Folded solar panels lean on the outside of a satellite's thin conical drum during launch. Design the stiffener inside the drum that takes their push. Heights are from the telescope's aperture, radii from the drum's axis.

- Drum: 5 mm weldable aluminium, 1,225.7 mm outside radius at height 5,884 mm, growing 0.123 mm per millimetre of height.
- Four props, about 90° apart, press inward at height 5,890 mm, with up to 1 kN each.
- 8 mm pipes run along the drum on a 1,150 mm radius and must pass freely.
- The drum is open at both ends while it is welded.

Needed: one a year.

Four inward pushes try to bend the drum into a square. A flat ring, standing on edge to that load, resists it with little weight.

For four equal loads the bending moment under each is 0.137 × 1,000 × 1.19 = 163 N m. A section 12 mm thick and 59.6 mm wide has 12 × 59.6²/6 = 7,100 mm³, so the ring alone stays at 23 MPa.

It is cut from 12 mm 5052-H32 plate, which welds to the drum without filler trouble, and occupies heights 5,884 to 5,896 mm. The props therefore press on its middle.

The outer radius is 1,220.6 mm, which leaves 0.1 mm to the wall at the lower edge. The drum's slope opens the gap to 1.6 mm at the upper edge, where the weld fills it. The inner radius of 1,161 mm keeps 7 mm from the pipes.

The model, in CadQuery:

```python
"""Service frame, drawn from its lower face: the solid's z = 0 lies at height 5,884 mm."""

from math import hypot
import cadquery as cq

WELD_GAP = 0.1
SHELL = 5
RING = 12
FOOT_T = 20
DECK_T = 20
SHIM = 6
FLANGES = {"payload": (2170, 410, 24), "cone": (3838, 885, 48), "instrument": (4378, 1068, 64), "service": (5600, 1182, 90)}
FLANGE_SCREW_L = 40
BASE_OUT = 12
PAYLOAD_WAIST = [(426, 2500), (800, 2950)]
RING_FRAMES = {"Payload frame low": ("payload", 3250, 110), "Payload frame high": ("payload", 3500, 110), "Instrument frame low": ("instrument", 4820, 80),
               "Instrument frame high": ("instrument", 5290, 110), "Service frame": ("service", 5884, 60), "Cone frame": ("cone", 3969, 100)}  # section, z, width
AFT_Z = 6570
DRUM_TOP_R = 1310
FACED_T = 19
BARREL_FLANGE = FACED_T


def ring(r_in, r_out, t):
    return cq.Workplane("XY").circle(r_out).circle(r_in).extrude(t)


SECTIONS = list(FLANGES)
GRIPS = {"payload": (BARREL_FLANGE, 35), "cone": (RING, 30), "instrument": (DECK_T, FLANGE_SCREW_L), "service": (RING, 30)}  # the plate under each flange, and the bolts' length


def foot_z(name):
    return FLANGES[name][0] + SHIM


def flank(name):
    """The outside of a section's shell, foot to top, as (radius, z)."""
    above = SECTIONS[SECTIONS.index(name) + 1:]
    top = (FLANGES[above[0]][1], FLANGES[above[0]][0] - GRIPS[above[0]][0]) if above else (DRUM_TOP_R, AFT_Z)
    return [(FLANGES[name][1] + BASE_OUT, foot_z(name) + FOOT_T), *(PAYLOAD_WAIST if name == "payload" else []), top]


def hull_r(name, z):
    (r0, z0), (r1, z1) = flank(name)[-2:]
    return r0 + (r1 - r0) * (z - z0) / (z1 - z0)


def hull_slope(name):
    return hull_r(name, 1) - hull_r(name, 0)


def inner_r(name, z):
    """Of a plate that is welded into a shell."""
    return hull_r(name, z) - SHELL * hypot(1, hull_slope(name)) - WELD_GAP


name = "Service frame"

section, z, width = RING_FRAMES[name]

result = ring(round(inner_r(section, z)) - width, inner_r(section, z), RING)
```
